Job: join an air cylinder's piston rod to the steel yoke that it drives up and down.

Measure from the end face of the piston rod, which points down and has an M8 thread 14 mm deep. The yoke's top face must sit 23 mm below that face. The yoke is 30 mm thick with an 11 mm plain hole, and has 20 mm free beneath it. Two guide rods fix the yoke's position, so the joint must accept a piston rod up to 0.5 mm off the hole's centre.

The cylinder pushes down with up to 880 N and pulls up with up to 800 N, several hundred times an hour. The joint mustn't work loose, and must be tightened with ordinary spanners. Dry indoor air with a little oil mist. Yearly need: 300.

The 23 mm distance becomes a hexagon of that length, 17 mm across flats, so one piece is both spacer and spanner grip. Above it an M8 end, 12 mm long, screws into the piston rod, where medium thread locker on clean, oil-free threads keeps it from working loose. Below, an M10 end passes through the 11 mm hole with 0.5 mm of play all round, so the yoke settles on its guides before the nut is tightened. Its 46 mm covers the 30 mm yoke, a 2 mm washer and an 11.4 mm lock nut.

Pushing, the hexagon's face bears on the yoke. Pulling, the weakest section is the M8 relief, 6.25 mm across: 800 / 30.7 = 26 MPa. Free-cutting steel is ample for that, and turns quickly from hexagon bar. Reliefs let both threads seat against the shoulders, and a centre hole supports the long end in the lathe. Zinc plate keeps off rust.

The part in CadQuery (millimetres):

```python
"""Rod stud. Joins the piston rod, at z = 0, to the yoke."""

import math
import cadquery as cq

PITCH = {3: 0.5, 4: 0.7, 5: 0.8, 6: 1, 8: 1.25, 10: 1.5, 12: 1.75}
EDGE = 0.5
YOKE_H = 30
STUD_FLATS, STUD_NECK = 17, 23
STUD_ENDS = (8, PITCH[8], 12), (10, PITCH[10], YOKE_H + 16)  # upper and lower thread as size, pitch and length
RELIEF_DEPTH, RELIEF_WIDTH, HEX_BEVEL = 0.7, 2, 30  # the thread reliefs in pitches, and the angle on the hexagon's corners
CENTRE_D, CENTRE_DEPTH = 3, 2.6  # 60 degree centre hole in the long end


def hexagon(flats, z):
    return cq.Workplane("XY", origin=(0, 0, z)).polygon(6, flats / math.cos(math.radians(30)))


def half_section(*points):
    """An outline of (radius, z) to revolve about z."""
    return cq.Workplane("XZ").polyline(points).close()


def male_thread(d, pitch, length):
    """The half section of a threaded end that stands on a shoulder at z = 0, with its relief and lead-in."""
    r, deep, wide = d / 2, RELIEF_DEPTH * pitch, RELIEF_WIDTH * pitch
    return half_section((0, 0), (r - deep, 0), (r - deep, wide), (r, wide), (r, length - deep), (r - deep, length), (0, length))


flats = STUD_FLATS
neck = STUD_NECK
ends = STUD_ENDS

r = flats / 2
bevel = r * math.tan(math.radians(HEX_BEVEL))
bevelled = half_section(
    (0, 0), (0, -neck), (r - EDGE, -neck), (flats - EDGE, bevel - neck), (flats - EDGE, -bevel), (r - EDGE, 0)
).revolve(360, (0, 0), (0, 1))
upper = male_thread(*ends[0]).revolve(360, (0, 0), (0, 1))
lower = (
    male_thread(*ends[1])
    .revolve(360, (0, 0), (0, 1))
    .rotate((0, 0, 0), (1, 0, 0), 180)
    .translate((0, 0, -neck))
)
centre = cq.Solid.makeCone(CENTRE_D / 2, 0, CENTRE_DEPTH, pnt=cq.Vector(0, 0, -neck - ends[1][2]))

stud = hexagon(flats, -neck).extrude(neck).intersect(bevelled).union(upper).union(lower).cut(cq.Workplane(obj=centre))

result = stud
```
